Driving wheel for a light classroom robot, 300 a year. Datum: the outer face of the servo's cross horn, on its axis.
- The axis runs 28.5 mm above the floor.
- Horn: 1.5 mm thick, with a hub 7.2 mm across; long arms reach 18 mm and taper from 6.4 to 3.6 mm wide; short arms reach 9.5 mm and are 3.6 mm wide. Screw holes at ±9 mm on the long arms, for 1.7 × 5 mm tapping screws driven from inboard.
- An M2 × 8 screw with a 0.5 mm washer, 5 mm across, holds the wheel and horn on the servo. The thread begins 1.2 mm inboard and is 4 mm deep.
- The servo's collar ends 4.2 mm inboard, the body's wall 15 mm.
- The servo's bores carry the wheel alone, so the tread should run close to the datum.
- Torque up to 0.22 N m; 50 N sideways at 26.5 mm radius.
- The robot tips at 0.47 g of braking, so on hard floors the tread must slip first.

Grip is limited on purpose here. Hard PLA brakes at an estimated 0.3 to 0.4 g on a hard floor, below the 0.47 g at which the robot tips, so the tread is plain PLA with 32 ribs.

The wheel is 57 mm across and 9 wide. It is dished, so the rim reaches back round the collar and its middle lies 0.5 mm from the datum.

A pocket 1 mm deep keys the hub to the horn, and two screws at 9 mm radius share the torque: 0.22/0.018 = 12 N each. The centre screw clamps 3 mm of web, which leaves 8 − 0.5 − 3 − 1.2 = 3.3 mm in the thread.

A 50 N side push bends the 2.5 mm web where it leaves the hub at 19 mm radius, to roughly 50 × 26.5/(π × 19)/(2.5²/6) = 21 MPa. Printed outer face down, the layers lie along that stress. The grooves end at 45 degrees under a plain band, so they need no support.

The model, in CadQuery:

```python
"""Wheel; z runs outward from its inner edge, so the datum, the horn's outer face, lies at z = 5. The horn's long arms lie along x."""

import math
import cadquery as cq

PLAY = 0.25  # a side, between a print and what slides into it
LEAD_IN = 0.4  # chamfer at the mouth of each seat
SMALL_CLEAR = 2.4
WHEEL_PILOT = 1.3
HORN_HUB_D = 7.2
HORN_LONG, HORN_SHORT = 18, 9.5  # reach of the cross horn's arms
HORN_ROOT_W, HORN_TIP_W = 6.4, 3.6
HORN_SCREW_R = 9
WHEEL_D, WHEEL_W = 57, 9
DISH_D, DISH_FILLET = 49.5, 2
WEB_T = 2.5
HUB_R, HUB_FOOT_R, HUB_Z = 13, 19, 4  # pad for the horn, and the cone that blends it into the web
HORN_SEAT = 5  # floor of the horn's pocket
HUB_WEB, HUB_RECESS_D = 3, 5.5  # the horn's screw and washer clamp this web on the horn
BRIDGE = 0.2  # a slot and then a square, each a layer deep, let the recess's floor print in bridges
RIBS, RIB_H, RIB_TOP, RIB_FOOT = 32, 0.9, 3.3, 4.5
TREAD_BAND = 0.8  # plain band along the inner edge


def pilot(places, d, depth=None):
    """A hole for a tapping screw at each of the places, with a lead-in."""
    return places.cskHole(d, d + 0.6, 90, depth)


def horn_outline(grow=0):
    tip = HORN_LONG - HORN_TIP_W / 2
    root_y, tip_y = HORN_ROOT_W / 2 + grow, HORN_TIP_W / 2 + grow
    plan = cq.Workplane("XY")
    long_arms = plan.polyline(
        [(0, -root_y), (tip, -tip_y), (tip, tip_y), (0, root_y), (-tip, tip_y), (-tip, -tip_y)]
    ).close().extrude(1)
    tips = cq.Workplane("XY").pushPoints([(tip, 0), (-tip, 0)]).circle(tip_y).extrude(1)
    short_arms = cq.Workplane("XY").slot2D(2 * (HORN_SHORT + grow), 2 * tip_y, 90).extrude(1)
    horn = (
        cq.Workplane("XY")
        .circle(HORN_HUB_D / 2 + grow)
        .extrude(1)
        .union(long_arms)
        .union(tips)
        .union(short_arms)
    )
    return cq.Workplane("XY").add(horn.faces("<Z").wires().vals()).toPending()


tip_r, root_r, web_z = WHEEL_D / 2, WHEEL_D / 2 - RIB_H, WHEEL_W - WEB_T
wheel = (
    cq.Workplane("XZ")
    .moveTo(0, HUB_Z)
    .lineTo(HUB_R, HUB_Z)
    .lineTo(HUB_FOOT_R, web_z)
    .lineTo(DISH_D / 2 - DISH_FILLET, web_z)
    .tangentArcPoint((DISH_D / 2, web_z - DISH_FILLET), relative=False)
    .lineTo(DISH_D / 2, 0)
    .lineTo(tip_r - LEAD_IN, 0)
    .lineTo(tip_r, LEAD_IN)
    .lineTo(tip_r, WHEEL_W - LEAD_IN)
    .lineTo(tip_r - LEAD_IN, WHEEL_W)
    .lineTo(0, WHEEL_W)
    .close()
    .revolve(360, (0, 0, 0), (0, 1, 0))
)

# the grooves between the ribs run out at 45 degrees into the plain band
pitch = math.pi * WHEEL_D / RIBS
mouth, bottom = pitch - RIB_TOP, pitch - RIB_FOOT
groove = (
    cq.Workplane("YZ", origin=(root_r, 0, TREAD_BAND + RIB_H + WHEEL_W / 2))
    .rect(bottom, WHEEL_W)
    .workplane(offset=RIB_H)
    .center(0, -RIB_H)
    .rect(mouth, WHEEL_W)
    .loft(ruled=True)
)
grooves = (
    cq.Workplane("XY")
    .polarArray(0, 180 / RIBS, 360, RIBS)
    .eachpoint(lambda loc: groove.val().moved(loc))
)
wheel = wheel.cut(grooves)

# pocket that keys the wheel to the cross horn, and the holes for its screws
wheel = wheel.cut(horn_outline(PLAY).extrude(HORN_SEAT, combine=False))
wheel = wheel.cut(
    horn_outline(PLAY + LEAD_IN)
    .extrude(LEAD_IN, combine=False, taper=45)
    .translate((0, 0, HUB_Z))
)
wheel = wheel.copyWorkplane(cq.Workplane("XY", origin=(0, 0, WHEEL_W))).cboreHole(
    SMALL_CLEAR, HUB_RECESS_D, WHEEL_W - HORN_SEAT - HUB_WEB
)
for length, layers in ((HUB_RECESS_D, 1), (SMALL_CLEAR, 2)):
    opening = cq.Sketch().circle(HUB_RECESS_D / 2).rect(length, SMALL_CLEAR, mode="i")
    wheel = wheel.cut(
        cq.Workplane("XY", origin=(0, 0, HORN_SEAT + HUB_WEB))
        .placeSketch(opening)
        .extrude(-layers * BRIDGE)
    )
horn_face = cq.Workplane(cq.Plane((0, 0, HORN_SEAT), (1, 0, 0), (0, 0, -1)))
wheel = pilot(
    wheel.copyWorkplane(horn_face).pushPoints([(-HORN_SCREW_R, 0), (HORN_SCREW_R, 0)]),
    WHEEL_PILOT,
)

result = wheel
```
